The lower edge of a robot's plastic side cover needs a firm point behind it, because people kick it: allow 300 N inward at the cover's screw. The part stands on a level aluminium sill over a steel floor plate whose edge is 338 from the robot's centre plane; the screw sits 52 above the sill, where the cover's inner face is 345 from that plane and leans inward 2.5° going up, and the room inward ends at 303. Covers come off often between hires, in a dry warehouse, and 1,600 of these parts are needed a year.

An angle bracket does it: a foot on the sill and an upright that leans 2.5° with the cover, so the plastic is clamped flat. It is bent from 6 mm S235, 32 wide, with an inside radius of 6.

The thickness gives an M6 thread its full diameter of engagement straight in the plate, so no loose nut hides behind the cover.

Two M6 screws, 16 apart and 328 from the centre plane, hold the foot through the sill to the floor plate. The net section at their holes is the weakest place. 300 N × 49 mm = 14.7 N m there gives about 130 MPa, against a yield of 235.

The upright ends 12 above the screw. The part is laser-cut, bent, tumbled and zinc-plated, since fitters handle it with the cover off. The foot's two holes are drilled from below after bending: they end 3.5 from the start of the bend, and would be drawn oval if they were cut in the flat.

The model, in CadQuery:

```python
"""Panel cleat. x counts from the robot's centre plane and z from the ground; the sill's top is at z = 32."""

import math
import cadquery as cq

SIDES = (1, -1)  # the robot's left (+x), then its right
WIDTH = 700
HEM_Z = 62
WALL, DRAFT = 4, 2.5
CLEAT_SCREW_Z = 84
FLOOR_Z = 30
SILL_T = 2
SILL_SCREW_X = 328
SILL_Z = 60
CLEAT_FEET = [(SILL_SCREW_X, s * 8) for s in SIDES]
POST_T = 6  # one diameter of the threads in it

CLEAR = {3: 3.4, 4: 4.5, 5: 5.5, 6: 6.6, 8: 9, 10: 11}
LEAN = math.tan(math.radians(DRAFT))


def flank_inside(z):
    return WIDTH / 2 - (z - HEM_Z) * LEAN - WALL * math.hypot(1, LEAN)


def along_flank(z):
    return flank_inside(z) - POST_T / 2 - 0.02, z


THICK_HALF = POST_T / 2
FOOT_X, FOOT_Z = SILL_SCREW_X - 17, FLOOR_Z + SILL_T + POST_T / 2


def make_panel_cleat():
    low, high = FOOT_Z - THICK_HALF, FOOT_Z + THICK_HALF
    half_x = THICK_HALF * math.hypot(1, LEAN)  # half the leaning leg's thickness, measured along x
    outer_x = along_flank(low)[0] + half_x
    inner_x = along_flank(high)[0] - half_x
    top_x, top_z = along_flank(CLEAT_SCREW_Z + 12)
    dx = THICK_HALF * math.cos(math.radians(DRAFT))
    dz = THICK_HALF * math.sin(math.radians(DRAFT))

    cleat = (
        cq.Workplane("XZ")
        .polyline([
            (FOOT_X, low),
            (outer_x, low),
            (top_x + dx, top_z + dz),
            (top_x - dx, top_z - dz),
            (inner_x, high),
            (FOOT_X, high),
        ])
        .close()
        .extrude(16, both=True)
    )
    cleat = cleat.edges("|Y").edges(cq.selectors.NearestToPointSelector((inner_x, 0, high))).fillet(POST_T)
    cleat = cleat.edges("|Y").edges(cq.selectors.NearestToPointSelector((outer_x, 0, low))).fillet(2 * POST_T)

    feet = cq.Workplane("XY").pushPoints(CLEAT_FEET).circle(CLEAR[6] / 2).extrude(SILL_Z)
    flank = cq.Plane(
        origin=(WIDTH / 2 - (CLEAT_SCREW_Z - HEM_Z) * LEAN, 0, CLEAT_SCREW_Z),
        xDir=(0, 1, 0),
        normal=(1, 0, LEAN),
    )
    thread = cq.Workplane(flank).circle(6 / 2).extrude(-(WALL + POST_T + 1))
    return cleat.cut(feet).cut(thread)


result = make_panel_cleat()
```
